Upper housing of an underwater pool robot. Datum: floor under the robot's centre; x travel, y across, z up, in mm.
- Rests on four frame bosses at (±117, ±164, 122), for 3.9 screws.
- Takes eight handle spigots, 8.5 across, at (±87, ±138, 153) and (±132, ±95, 121), screwed from inside.
- Surrounds an impeller of 60 diameter, z 170 to 188, on the centre axis, with at most 2 mm gap.
- Carries an oval cover, 140 x 196, at z 195, with screws at (±50, 0).
- Two fingers must reach a 32 mm cable ring at (0, 74) below. A cable fork fixes at (±22, 80.5) under the cover's floor.
- Clears brush rollers, 84 diameter and 297 long, with axes at x ±169, z 42, and the tracks and wheels at their ends, out to y ±187.
- Meets the side plates on an arch from z 45 at the ends to 115 midway.
- Takes 160 N upward at a handle's middle, (161.5, 0), or at the fork.
- Sun, chlorine; 20,000 a year.

Everything here can be formed along z, so one straight-opening mould makes the housing, with the core forming its whole inside. ASA stands up to sun. The skin is 3 mm.

Screws and spigots sit in wells with 2.5 mm floors, at three seat heights. With 160 N at one handle, the near pair of frame screws takes 160 x (161.5 + 117) / 234 = 190 N, or 95 N each.

The impeller's shroud is part of the tray under the cover, so no separate ring has to be centred. Its bore is 63 mm at the foot and narrows slightly upward, which leaves 1.3 to 1.5 mm at the blade tips.

A hatch 76 mm wide lets fingers reach the cable ring. Past y 75 it narrows to 33 mm, so that the fork can bear on the tray at both sides. The sprue feeds the shroud's rim, where the cover hides the gate marks. The ends are cut away over the rollers.

The part in CadQuery (millimetres):

```python
"""Shell."""

import math
import cadquery as cq

DRAFT = 1  # degrees, on bosses and ribs
DEEP_DRAFT = 0.6  # degrees, on tall walls and in bores
WALL = 3
THIN = 2.5
WALL_ROOT, THIN_ROOT, RIB_ROOT, SEAT_ROOT = 1.5, 1.2, 0.7, 0.5  # radii of inside corners: thick walls, thin walls, ribs, and where another piece sits close
PILOT = 3.1
CLEAR = 4.5
BOSS = 8.5
WELL = 9.5
SMALL_CLEAR = 3.4
SKIN = {
    "rim": [(200, 0, 34), (200, 60, 34), (200, 120, 34), (200, 168, 34), (200, 190, 34), (200, 200, 34), (189, 201, 34), (145, 204, 34), (98, 207, 34), (48, 209, 34), (0, 209, 34)],
    "seam": [(199, 0, 50), (199, 60, 50), (199, 120, 50), (199, 168, 50), (199, 190, 50), (199, 199, 50), (188, 200, 52), (145, 203, 68), (98, 205, 86), (48, 206, 106), (0, 206, 116)],
    "skirt": [(196, 0, 70), (196, 60, 70), (196, 120, 70), (196, 167, 70), (196, 188, 68), (195, 197, 67), (185, 198, 71), (143, 201, 85), (97, 202, 101), (48, 203, 118), (0, 203, 128)],
    "shoulder": [(185, 0, 87), (185, 60, 87), (185, 120, 87), (185, 164, 86), (185, 184, 83), (184, 194, 81), (176, 197, 83), (139, 199, 95), (95, 200, 109), (47, 201, 127), (0, 201, 135)],
    "deck": [(175, 0, 90), (175, 59, 90), (175, 118, 90), (173, 159, 90), (170, 177, 89), (166, 187, 89), (159, 190, 91), (132, 192, 98), (93, 194, 113), (46, 197, 133), (0, 198, 141)],
    "before crease": [(170, 0, 91), (170, 58, 91), (167, 115, 91), (160, 152, 92), (153, 170, 93), (148, 180, 93), (139, 184, 96), (121, 187, 101), (90, 191, 116), (45, 195, 138), (0, 196, 146)],
    "crease": [(167, 0, 91), (167, 58, 91), (164, 114, 92), (157, 150, 93), (151, 168, 94), (145, 178, 94), (137, 182, 97), (119, 185, 102), (88, 189, 120), (44, 193, 143), (0, 194, 151)],
    "after crease": [(164, 0, 96), (164, 57, 96), (161, 113, 97), (154, 149, 99), (148, 166, 99), (143, 176, 100), (135, 180, 104), (117, 183, 110), (86, 187, 127), (43, 191, 149), (0, 192, 157)],
    "low hood": [(146, 0, 120), (145, 55, 120), (141, 108, 121), (136, 143, 122), (131, 162, 123), (126, 173, 125), (118, 177, 128), (103, 180, 133), (77, 184, 145), (40, 187, 161), (0, 188, 167)],
    "high hood": [(126, 0, 144), (124, 50, 145), (118, 100, 149), (110, 133, 151), (105, 154, 151), (100, 167, 150), (93, 172, 152), (82, 176, 156), (62, 178, 164), (34, 180, 174), (0, 181, 178)],
    "before scoop": [(112, 0, 157), (107, 45, 160), (93, 90, 167), (82, 120, 172), (78, 142, 173), (74, 157, 170), (69, 164, 170), (60, 167, 173), (47, 169, 177), (26, 170, 181), (0, 170, 183)],
    "scoop foot": [(107, 0, 162), (102, 43, 165), (87, 86, 171), (74, 115, 176), (69, 136, 177), (65, 149, 177), (60, 155, 177), (53, 158, 179), (41, 159, 182), (23, 160, 185), (0, 160, 185)],
    "scoop top": [(103, 0, 185), (98, 41, 186), (83, 82, 187), (69, 110, 187), (63, 130, 184), (59, 142, 183), (54, 147, 183), (47, 150, 184), (36, 151, 186), (20, 152, 187), (0, 152, 187)],
    "crown": [(89, 0, 193), (85, 36, 193), (72, 71, 193), (59, 95, 193), (52, 111, 191), (46, 120, 190), (40, 125, 190), (33, 128, 191), (24, 130, 192), (13, 131, 192), (0, 131, 192)],
    "under cover": [(61, 0, 201), (58, 25, 201), (51, 48, 201), (42, 62, 201), (35, 70, 201), (29, 76, 201), (23, 80, 201), (17, 83, 201), (12, 84, 201), (6, 86, 201), (0, 86, 201)],
}
SKIN_RINGS = 48
SEAM = [(0, 115), (43, 107), (75, 94), (120, 76), (158, 61), (202, 44)]  # (x, z) of the arch between shell and side plate
NOTCH_X, NOTCH_Y, NOTCH_R = 174.5, 189, 20  # the opening over each roller
SHELL_SCREW_X, SHELL_SCREW_Y, SHELL_SEAT_Z = 117, 164, 122
TRAY_Z = 195  # floor of the recess for the cover
DUCT_D, DUCT_LOW, DUCT_HIGH = 63, 168, 203  # shroud round the impeller
HATCH_X, HATCH_Y, HATCH_SLOT, HATCH_END = 38, (42, 75), 16.5, 96.5  # lets two fingers reach the plug's retainer
ANCHOR_SCREW = (22, 80.5)
COVER_A = 70
COVER_B = 98
COVER_SCREW_X = 50
HANDLE_FOOT, HANDLE_POST = (87, 138), (132, 95)
FOOT_SEAT_Z, POST_SEAT_Z = 153, 121  # where the spigots stand in the shell
SIDES = (1, -1)


def lean(height, draft=DRAFT):
    return abs(height) * math.tan(math.radians(draft))


def corners(x, y, z):
    return [(sx * x, sy * y, z) for sx in SIDES for sy in SIDES]


def cone(d, height, draft=DRAFT):
    """A boss or hole: d across where it starts, narrowing over its height (downward if negative)."""
    return cq.Solid.makeCone(d / 2, d / 2 - lean(height, draft), abs(height), dir=cq.Vector(0, 0, height))


def rod(d, height):
    """The same without draft, for short holes and seats."""
    return cq.Solid.makeCylinder(d / 2, abs(height), dir=cq.Vector(0, 0, height))


def pilot(d, depth):
    """A cored hole for a thread-forming screw, a little wider than d at its mouth."""
    return cone(d + 0.12, depth, DEEP_DRAFT)


def slab(*rows):
    """A body through rounded rectangles (z, half length, half width, corner radius), straight from one to the next."""
    sections = [
        cq.Sketch().rect(2 * x, 2 * y).vertices().fillet(r).reset().moved(cq.Location((0, 0, z)))
        for z, x, y, r in rows
    ]
    return cq.Workplane("XY").placeSketch(*sections).loft(ruled=True)


def oval(low, high):
    """A body between two ellipses (z, half axis in x, half axis in y), straight from one to the other."""
    return (
        cq.Workplane("XY")
        .workplane(offset=low[0])
        .ellipse(*low[1:])
        .workplane(offset=high[0] - low[0])
        .ellipse(*high[1:])
        .loft(ruled=True)
    )


def inside_corners(body, where=lambda point: True):
    """The edges along which two faces meet in a sharp inside corner, chosen by where their middles lie."""
    solid = body.val()

    def sharp(edge):
        middle = edge.positionAt(0.5)
        faces = edge.ancestors(solid, "Face").Faces()
        if len(faces) != 2 or not where(middle):
            return False
        a, b = [face.normalAt(middle) for face in faces]
        # a step out of one face and into the other ends in material only at an inside corner
        return a.cross(b).Length > 0.4 and solid.isInside(middle + (a - b) * 0.05)

    return [edge for edge in body.edges().vals() if sharp(edge)]


def roots(body, z):
    """The inside corners that lie at that height."""
    return inside_corners(body, lambda point: abs(point.z - z) < 0.01)


def full_ring(quarter):
    half = [cq.Vector(x, y, z) for x, y, z in quarter] + [cq.Vector(-x, y, z) for x, y, z in quarter[-2:0:-1]]
    return half + [cq.Vector(-p.x, -p.y, p.z) for p in half]


def on_rib(poles, t):
    """The point at t on the cubic B-spline that runs from the first pole to the last."""
    top = len(poles) - 3
    knots = [0] * 3 + list(range(top + 1)) + [top] * 3
    first = min(int(t), top - 1)
    near = poles[first:first + 4]
    for level in (1, 2, 3):
        for j in range(3, level - 1, -1):
            low, high = knots[first + j], knots[first + j + 4 - level]
            share = (t - low) / (high - low)
            near[j] = near[j - 1] * (1 - share) + near[j] * share
    return near[3]


def closed_spline(poles):
    """The closed cubic B-spline with these poles, drawn through its knots."""
    count = len(poles)
    triples = list(zip(poles, poles[1:] + poles[:1], poles[2:] + poles[:2]))
    points = [(a + b * 4 + c) * (1 / 6) for a, b, c in triples]
    start = (poles[2] - poles[0]) * 0.5
    return cq.Edge.makeSpline(
        points,
        tangents=[start] + [None] * (count - 1),
        periodic=True,
        parameters=[float(k) for k in range(count + 1)],
        scale=False,
    )


def skin(inset=0.0):
    """The solid under the shell's outer surface, or under one that lies inset below it."""
    net = [full_ring(quarter) for quarter in SKIN.values()]
    last, count = len(net) - 1, len(net[0])

    def moved(i, j):
        point = net[i][j]
        around = (net[i][(j + 1) % count] - point).normalized() + (point - net[i][j - 1]).normalized()
        upward = sum(((net[k + 1][j] - net[k][j]).normalized() for k in (i - 1, i) if 0 <= k < last), cq.Vector())
        inside = point - around.cross(upward).normalized() * inset
        return inside if 0 < i < last else cq.Vector(inside.x, inside.y, point.z - inset)

    ribs = [[moved(i, j) for i in range(last + 1)] for j in range(count)]

    def ring(t):
        return [on_rib(rib, t) for rib in ribs]

    # The loft runs through evenly spaced rings, which keeps it fair.
    fine = [ring(k / 10) for k in range(10 * (last - 2) + 1)]
    run = [0]
    for a, b in zip(fine, fine[1:]):
        run.append(run[-1] + sum((p - q).Length for p, q in zip(a, b)))
    rings = []
    for n in range(SKIN_RINGS + 1):
        s = run[-1] * n / SKIN_RINGS
        k = min(sum(r <= s for r in run), len(run) - 1) - 1
        rings.append(ring((k + (s - run[k]) / (run[k + 1] - run[k])) / 10))
    return cq.Solid.makeLoft([cq.Wire.assembleEdges([closed_spline(points)]) for points in rings])


def under_seam():
    """All that lies under the arch of the side seam."""
    arch = [(-x, z) for x, z in SEAM[:0:-1]] + SEAM
    return (
        cq.Workplane("XZ")
        .spline(arch)
        .lineTo(arch[-1][0], 0)
        .lineTo(arch[0][0], 0)
        .close()
        .extrude(215, both=True)
    )


SOCKETS = corners(*HANDLE_FOOT, FOOT_SEAT_Z) + corners(*HANDLE_POST, POST_SEAT_Z)
WELLS = corners(SHELL_SCREW_X, SHELL_SCREW_Y, SHELL_SEAT_Z + THIN)
ANCHOR_SCREWS = [(side * ANCHOR_SCREW[0], ANCHOR_SCREW[1], TRAY_Z) for side in SIDES]


def well(root, depth=30):
    """The room for a screw's head or a handle's spigot, with that radius round its floor."""
    return cq.Workplane(obj=cone(WELL, depth, -DRAFT)).edges("<Z").fillet(root).val()


def shell_room():
    """The room under the shell, less the tray and the bosses that hang into it."""
    return (
        cq.Workplane(obj=skin(WALL))
        .cut(oval((TRAY_Z - WALL, COVER_A + WALL, COVER_B + WALL), (TRAY_Z + 15, COVER_A + WALL + 1, COVER_B + WALL + 1)))
        .pushPoints([(x, y, z - THIN) for x, y, z in SOCKETS + WELLS])
        .eachpoint(cone(WELL + 1.4 * WALL, 35, -DRAFT), combine="cut")
    )


def shell_openings():
    """What the mould's cavity takes out of the outside: the recess for the cover, and the wells for screws and handles."""
    return (
        oval((TRAY_Z, COVER_A + 0.4, COVER_B + 0.4), (TRAY_Z + 15, COVER_A + 1, COVER_B + 1))
        .edges("<Z")
        .fillet(THIN_ROOT)
        .union(cq.Workplane("XY").pushPoints(SOCKETS).eachpoint(well(SEAT_ROOT)))
        .union(cq.Workplane("XY").pushPoints(WELLS).eachpoint(well(RIB_ROOT)))
    )


def roller_notches():
    notch = slab((30, 41.5, NOTCH_Y + 1, NOTCH_R + 1), (100, 40, NOTCH_Y - 0.5, NOTCH_R)).val()
    return cq.Workplane("XY").pushPoints([(side * (NOTCH_X + 40), 0) for side in SIDES]).eachpoint(notch)


shell = cq.Workplane(obj=skin()).cut(shell_openings()).cut(shell_room())
shell = shell.newObject(inside_corners(shell)).fillet(THIN_ROOT)
shell = shell.cut(under_seam()).cut(roller_notches())

# shroud of the impeller, with a bell mouth
r, rise, fall = DUCT_D / 2, lean(DUCT_HIGH - TRAY_Z), lean(TRAY_Z - DUCT_LOW, DEEP_DRAFT)
duct = (
    cq.Workplane("XZ")
    .polyline([
        (r - fall - rise, DUCT_HIGH),
        (r + 2.4, DUCT_HIGH),
        (r + 2.4 + rise, TRAY_Z),
        (r + 2.4 + fall, TRAY_Z - WALL),
        (r + 2.4, DUCT_LOW),
        (r, DUCT_LOW),
    ])
    .close()
    .revolve(360, (0, 0), (0, 1))
    .faces("<Z")
    .edges(cq.selectors.RadiusNthSelector(0))
    .fillet(1)
)
shell = shell.cut(cq.Workplane(obj=rod(DUCT_D + 2, WALL)).translate((0, 0, TRAY_Z - WALL))).union(duct)

cover_screws = [(side * COVER_SCREW_X, 0, TRAY_Z) for side in SIDES]
shell = (
    shell
    .union(cq.Workplane("XY").pushPoints([(x, y, z - 1) for x, y, z in cover_screws]).eachpoint(cone(BOSS, -12)))
    .cut(cq.Workplane("XY").pushPoints(cover_screws).eachpoint(pilot(PILOT, -13)))
)
shell = shell.newObject(roots(shell, TRAY_Z) + roots(shell, TRAY_Z - WALL)).fillet(WALL_ROOT)

hatch = (
    cq.Sketch()
    .polygon([
        (-HATCH_X, HATCH_Y[0]),
        (HATCH_X, HATCH_Y[0]),
        (HATCH_X, HATCH_Y[1]),
        (HATCH_SLOT, HATCH_Y[1]),
        (HATCH_SLOT, HATCH_END),
        (-HATCH_SLOT, HATCH_END),
        (-HATCH_SLOT, HATCH_Y[1]),
        (-HATCH_X, HATCH_Y[1]),
        (-HATCH_X, HATCH_Y[0]),
    ])
    .vertices(">Y")
    .fillet(12)
    .reset()
    .vertices("<X or >X")
    .fillet(8)
    .reset()
    .vertices(cq.selectors.BoxSelector((-HATCH_SLOT - 1, HATCH_Y[1] - 1, -1), (HATCH_SLOT + 1, HATCH_Y[1] + 1, 1)))
    .fillet(2)
    .reset()
)
shell = (
    shell
    .cut(cq.Workplane("XY", origin=(0, 0, TRAY_Z)).placeSketch(hatch).extrude(-WALL, taper=2))
    .cut(cq.Workplane("XY").pushPoints(ANCHOR_SCREWS).eachpoint(rod(SMALL_CLEAR, -WALL)))
    .cut(cq.Workplane("XY").pushPoints(SOCKETS + WELLS).eachpoint(rod(CLEAR, -WALL)))
)

result = shell
```
